- Two of these stand between two cross ties of a forklift's fixed mast frame, and keep the frame from leaning sideways.
- Datum: the middle of the lower tie's top face; x across the truck, y forward, z up.
- Each stands at x +360 or −360.
- Lower tie: a box section 100 deep in y, top at z 0. Upper tie: also 100 deep and in line with it, underside at z 400. Both ties' long edges are rounded to a radius of 16.
- Lift rams run up in front, their rear faces at y 60.
- A pallet picked at full reach pushes the frame sideways with 22 kN, shared by the pair, to either side.
- Both ends are closed off by the ties.
- Dry warehouse. 400 pieces a year.

Each post takes 11 kN of side force over 400 mm and is held rigidly at both ends, so it bends with 11 × 0.2 = 2.2 kN m. A rectangular S355 tube, 150 × 100 × 5, carries that at 23 MPa. Strength is plentiful; the 150 mm side lies across the truck because stiffness against leaning is the job.

The 100 mm side matches the ties' depth. The post's front and rear walls therefore stand over the ties' own upright walls, instead of pressing on the middle of a thin flat one, and the front stays 10 clear of the rams.

It is stock tube, sawn square to 400 mm and welded round both ends. As the ties seal it, a 7 mm hole through the front wall, 40 above the lower end, lets hot air out during welding.

Square ends alone would miss the ties along the front and rear: the ties' rounded edges leave a gap of 4.4 under the inside of those two walls and 16 under the outside, too wide to weld unbacked. So each end has two backing strips of 138 × 20 × 10 flat bar, tacked inside against the front and rear walls and flush with the cut, and the weld fills the groove from outside. At 10 thick, a strip reaches in to where the tie's top is flat to within 0.1. Its two corners against the wall are chamfered by 5 to follow the tube's rounded corners; a square-ended strip would have to stop at 130 and leave those unbacked.

The model, in CadQuery:

```python
"""Lower mast post. The origin is the middle of its own foot, at x +360 or -360 from the brief's datum."""

import cadquery as cq

MAST_TOP = 4260
TIE_H = 150
TOP_TIE = (250, 6, 12)
BOX_DEPTH = 100
ARM_LEDGE = 5
OUTER_TIE_Z = (2080, 3335)
TOP_TIE_Z = MAST_TOP - ARM_LEDGE - TOP_TIE[0]
PLAIN_TIE_Z = 2785
MAST_POST = (150, 5, 10)
BACKING = (138, 10, 20, 5)  # length, thickness and height of the strips behind the front and rear welds, and the chamfer that fits them into the tube's corners
VENT_D = 7  # lets the air out of a tube that is welded shut
STAND = (True, True, False)


def tube(width, depth, wall, r, height):
    outer = cq.Workplane("XY").box(width, depth, height, centered=STAND).edges("|Z").fillet(r)
    bore = (
        cq.Workplane("XY")
        .box(width - 2 * wall, depth - 2 * wall, height, centered=STAND)
        .edges("|Z")
        .fillet(r - wall)
    )
    return outer.cut(bore)


MAST_POST_Z = ((PLAIN_TIE_Z + TIE_H, OUTER_TIE_Z[1]), (OUTER_TIE_Z[1] + TIE_H, TOP_TIE_Z))


def mast_post(low, high):
    width, wall, r = MAST_POST
    length, t, height, c = BACKING
    inside = BOX_DEPTH - 2 * wall
    vent = cq.Workplane("XZ", origin=(0, 0, 40)).circle(VENT_D / 2).extrude(-BOX_DEPTH)
    part = tube(width, BOX_DEPTH, wall, r, high - low).cut(vent)
    strips = (
        cq.Workplane("XY")
        .box(length, inside, height, centered=STAND)
        .edges("|Z")
        .chamfer(c)
        .cut(cq.Workplane("XY").box(width, inside - 2 * t, height, centered=STAND))
    )
    for z in (0, high - low - height):  # two backing strips at each end, flush with the cut
        part = part.union(strips.translate((0, 0, z)))
    return part


result = mast_post(*MAST_POST_Z[0])
```
